Design the link between a robot arm's roll joint and its wrist. The x axis is the roll axis, with zero at the roll flange's outer face.

Roll flange: 63.96 mm across, 8 mm thick, from x = −8 to 0, its 2 mm clocking pin toward +y. Wrist flange: 51.96 mm across, axis parallel to y at x = 325, from y = 40 to 48, pin toward +z. Each has six radial M3 threads, 3.2 mm from its outer face, the first 30° from the pin. The pins stand out 1 mm, 5.5 mm from that face.

The wrist housing swings about the wrist axis, so within 100 mm of that axis stay above y = 32. A ring of the neighbouring housing, 70 mm across at the roll end and 58 mm at the wrist, runs 0.5 mm behind each flange's inner face, so where the ring runs the link must not reach past that face. A 4 mm cable runs inside from flange to flange.

Peak load is 60 N m, in bending or twist. Low weight matters, since the shoulder carries it. Indoors; 60 a year.

The link must start on the roll axis, step aside past the wrist and stay hollow for the cable. That is a cored shape, so it is sand-cast in A356, with the core held through both open ends.

Walls are 4 mm along most of the length and thicker at the roll end. The slimmest part before the wrist boss, near x = 295, is about 24 × 47 mm outside. Even the full 60 N m there gives 60 000 / 2000 = 30 MPa.

Each end has a milled socket 8 mm deep, 64 and 52 mm across, with 2 mm of casting stock to clean up and a groove for the pin. Countersunk radial screws pass the 3 mm rims: six at the roll end, five at the wrist. The sixth would sit where the link joins the boss. A domed boss closes the wrist end.

The model, in CadQuery:

```python
"""Forearm. Here x = 80 is the roll flange's outer face, the brief's zero; y and z are the same."""

import math
import cadquery as cq

CLEAR = 3.4  # M3
SINK = 6.8  # head of a countersunk screw
BREAK = 0.4  # lead-in chamfer and broken edge
FOREARM = 405
ROLL_FACE = 80
PITCH_FACE = 48
BARREL_WALL = 3
CAST_WALL = 4
STOCK = 2
PRINT = 22
BLEND = 6
FOREARM_ROWS = [(83, -35, 83, 35, 35, 8), (105, -35, 105, 35, 35, 5), (130, -33, 130, 35, 34, 4), (175, -20, 175, 37, 28, 4), (222, -1, 222, 45, 24, 4),
                (262, 19, 262, 56, 23, 4), (300, 34, 300, 64, 23, 4), (345, 40, 345, 66, 23, 4), (398, 42, 398, 64, 24, 4)]
FOREARM_BOSS_H = 31
FLANGE_T, RADIAL_Z = 8, 3.2
KEYWAY = 3
KEYWAY_L = 4
MEDIUM, SMALL = 70, 58  # barrels of the two joints

# Joint frames, with z pointing out of the sockets
J4_OUT = cq.Location(cq.Plane((ROLL_FACE, 0, 0), (0, 1, 0), (-1, 0, 0)))
J5_OUT = cq.Location(cq.Plane((FOREARM, PITCH_FACE, 0), (0, 0, 1), (0, -1, 0)))


def turned(outline):
    """A solid turned about z from an outline of (r, z)."""
    return cq.Workplane("XZ").polyline(outline).close().revolve(360, (0, 0, 0), (0, 1, 0))


def eased(rows, count):
    """Rows at even steps, on curves that pass through the given ones and never overshoot them."""
    steps = [math.hypot(a[0] + a[2] - b[0] - b[2], a[1] + a[3] - b[1] - b[3]) ** 0.7 for a, b in zip(rows, rows[1:])]
    rates = [[(v - u) / h for u, v in zip(a, b)] for a, b, h in zip(rows, rows[1:], steps)]
    slopes = [rates[0], *([2 * p * q / (p + q) if p * q > 0 else 0 for p, q in zip(a, b)] for a, b in zip(rates, rates[1:])), rates[-1]]
    out = []
    for i in range(count):
        s, k = i * sum(steps) / (count - 1), 0
        while k < len(steps) - 1 and s > steps[k]:
            s, k = s - steps[k], k + 1
        t, h = s / steps[k], steps[k]
        out.append([(1 + 2 * t) * (1 - t) ** 2 * a + t * (1 - t) ** 2 * h * p + t * t * (3 - 2 * t) * b + t * t * (t - 1) * h * q
                    for a, b, p, q in zip(rows[k], rows[k + 1], slopes[k], slopes[k + 1])])
    return out


def oval(row, inset=0.0):
    """A link's section, square to the parting plane, in four quarters."""
    a, b = cq.Vector(row[0], row[1], 0), cq.Vector(row[2], row[3], 0)
    along = (b - a).normalized() * ((b - a).Length / 2 - inset)
    across = cq.Vector(0, 0, row[4] - inset)
    middle, step = (a + b) * 0.5, math.pi / 8
    points = [middle + along * math.cos(k * step) + across * math.sin(k * step) for k in range(17)]
    ways = [(across * math.cos(k * step) - along * math.sin(k * step)) * step for k in range(17)]
    return cq.Wire.assembleEdges([
        cq.Edge.makeSpline(points[k : k + 5], tangents=[ways[k], ways[k + 4]], parameters=[0, 1, 2, 3, 4], scale=False)
        for k in range(0, 16, 4)
    ])


def flowing(rows, hollow=False, count=24):
    """A smooth link through its rows, or the room inside it."""
    return cq.Workplane(obj=cq.Solid.makeLoft([oval(row, row[5] * hollow) for row in eased(rows, count)]))


def socket_bore(barrel, place):
    """The socket that takes an output flange, with the groove for its cross pin, as a cutter."""
    r = barrel / 2 - BARREL_WALL
    bore = turned([(0, 0), (r, 0), (r, FLANGE_T - BREAK), (r + BREAK, FLANGE_T), (r + 8, FLANGE_T), (r + 8, FLANGE_T + 10), (0, FLANGE_T + 10)])
    keyway = cq.Workplane("XY", origin=(r, 0, FLANGE_T - KEYWAY_L)).circle(KEYWAY / 2).extrude(KEYWAY_L + 1)
    return bore.union(keyway).val().moved(place)


def radial_screws(barrel, place, turns):
    """Countersunk screws round a barrel; their heads sink just under its skin."""
    return [place * cq.Location((0, 0, 0), (0, 0, 1), a) * cq.Location((barrel / 2 - 0.1, 0, RADIAL_Z), (0, 1, 0), 90) for a in turns]


def forearm_rows(past):
    x, first = ROLL_FACE - FLANGE_T - past, FOREARM_ROWS[0]
    return [(x, first[1], x, *first[3:]), *FOREARM_ROWS]


def dome(x_dir, normal, r, low, start, height):
    """A round boss on the pitch axis from low to start, closed by half an ellipsoid."""
    return (
        cq.Workplane(cq.Plane((FOREARM, PITCH_FACE, 0), x_dir, normal))
        .moveTo(0, low)
        .lineTo(r, low)
        .lineTo(r, start)
        .ellipseArc(r, height, 0, 90)
        .close()
        .revolve(360, (0, 0, 0), (0, 1, 0))
    )


outside = flowing(forearm_rows(STOCK)).union(
    dome((-1, 0, 0), (0, 0, -1), SMALL / 2, -FLANGE_T - STOCK, 1, FOREARM_BOSS_H - FLANGE_T - 1)
)

# Rounds the creases where the loft runs into the barrel, and the loft's open end
barrels = outside.faces("not %BSPLINE").edges().vals()
outside = (
    outside.faces("%BSPLINE")
    .edges()
    .filter(lambda e: e.Length() > 1 and any(e.isSame(other) for other in barrels))
    .fillet(BLEND)
)

core = flowing(forearm_rows(STOCK + PRINT), hollow=True).union(
    dome((0, 0, 1), (-1, 0, 0), SMALL / 2 - 6, -FLANGE_T - STOCK - PRINT, 2, FOREARM_BOSS_H - FLANGE_T - 2 - CAST_WALL)
)

link = outside.cut(core).cut(socket_bore(MEDIUM, J4_OUT)).cut(socket_bore(SMALL, J5_OUT))

r, mouth = CLEAR / 2, SINK / 2
screw = turned([(0, 0.5), (mouth + 0.5, 0.5), (r, r - mouth), (r, -BARREL_WALL - 1), (0, -BARREL_WALL - 1)]).val()
for place in radial_screws(MEDIUM, J4_OUT, (30, 90, 150, 210, 270, 330)) + radial_screws(SMALL, J5_OUT, (30, 150, 210, 270, 330)):
    link = link.cut(screw.moved(place))

result = link
```
